This is the motor shaft of a robot's shoulder joint: 2,630 rpm, 2 N m at most when the brake slips. Four per robot, 240 a year.

z = 0 is the rear face of the front bearing; plus is toward the output.

- Ball bearings 30 × 42 × 7 at 0 to 7 and −31 to −24.
- Lip seals, grease between them: 30 bore at 8 to 12, 26 bore at 42 to 46.
- Reducer's wave generator: 14 long, 28 bore with a flat 0.8 deep, front face at 37.8. It must come off for repair.
- Magnet rotor: 33.6 bore, −20 to −4, bonded, fitted from behind.
- Brake disc: 28 bore with the same flat, against a stop at −33.
- Encoder hub: 28 bore, back to −51.

A 22 mm cable tube turns slowly inside at its own speed. A turning face lies at 47.

The seal lips run directly on the shaft, at up to 4.1 m/s, and the bearings need accurate seats, so it is steel: 42CrMo4, turned, nitrided to about 600 HV against wear by the lips, then ground. Both journals and the 26 mm seal land are ground in one setting to keep them in line. Under the lips the wheel plunges without feed, since a spiral mark would pump grease past them.

The cable tube sets the bore at 23 mm, leaving 0.5 mm all round. Walls are thin, 1.5 mm under the front seal, but 2 N m stresses them very little.

The diameters step down both ways from the middle, so each part slides over a smaller end. A 36.6 mm collar stops the magnet rotor at −4. Shoulders at 0 and −24 meet the bearings' inner rings. The 28 mm ends begin at −33 and 23.8, which gives the brake disc and wave generator their stops.

One flat, 0.8 deep, is milled at each end to drive them. A groove at 37.8 takes a circlip, so the wave generator can be changed. The shaft is 97.2 mm long and ends 1 mm short of the turning face.

The model, in CadQuery:

```python
"""Shoulder rotor shaft."""

import math
import cadquery as cq

SLIP = 0.03
BOND = 0.04

# What joints of like cable bore share.
shaft_bore = 23
end_d = 28
flat = 0.8
groove = (26.6, 1.6, 2.1)  # for the DIN 471 circlip: diameter, width, land beyond
journal_d = 30
collar_d = 33.6
bearing_h = 7
front_seal = (26, 34, 4)  # bore, outside, width
brake_h = 13

# One size of joint module. z = 0 is the rear face of the front bearing, +z is toward the output.
face = 49
cam_h = 14
stator_h = 20

DISC_H = 3
SHAFT_TAIL = -4.2

gear_face = face - DISC_H
shield_z = -stator_h - 4
brake_z = shield_z - bearing_h - 3
encoder_z = brake_z - brake_h


def broken(profile):
    """A profile of (r, z) or (r, z, chamfer) with its chamfers drawn."""
    points = []
    for before, here, after in zip(profile[-1:] + profile[:-1], profile, profile[1:] + profile[:1]):
        for other in (before, after) if len(here) > 2 else ():
            share = here[2] / math.dist(here[:2], other[:2])
            points.append((here[0] + (other[0] - here[0]) * share, here[1] + (other[1] - here[1]) * share))
        if len(here) == 2:
            points.append(here)
    return points


front_seal_z = gear_face - front_seal[2]

# Where the wave generator sits on the shaft, between a shoulder and the circlip.
land = front_seal_z - 0.5
clip = land - sum(groove[1:])
cam = clip - cam_h

# The flats that drive the brake disc and the wave generator.
tail, step = encoder_z + SHAFT_TAIL, brake_z + 1
shaft_flats = [(tail, step), (cam, land)]

bore = shaft_bore / 2
end = (end_d - SLIP) / 2
journal = journal_d / 2 + 0.004
collar = (collar_d - BOND) / 2
lip = front_seal[0] / 2
shaft_profile = [
    (bore, tail, 0.3), (end, tail, 0.3), (end, step), (journal, step, 0.2),
    (journal, shield_z), (collar, shield_z, 0.3), (collar, -4), (collar + 1.5, -4, 0.2),
    (collar + 1.5, -1, 0.2), (collar, -1), (collar, 0, 0.2), (journal, 0),
    (journal, cam, 0.3), (end, cam), (end, land, 0.3), (lip, land),
    (lip, gear_face, 0.4), (bore, gear_face, 0.2),
]

part = cq.Workplane("XZ").polyline(broken(shaft_profile)).close().revolve(360, (0, 0, 0), (0, 1, 0))
part = part.cut(
    cq.Workplane("XY", origin=(0, 0, clip)).circle(journal_d / 2).circle(groove[0] / 2).extrude(groove[1])
)
flat_x = end_d / 2 - flat
for z0, z1 in shaft_flats:
    part = part.cut(
        cq.Workplane("XY", origin=(flat_x, 0, z0)).box(20 - flat_x, 40, z1 - z0, centered=(False, True, False))
    )

result = part
```
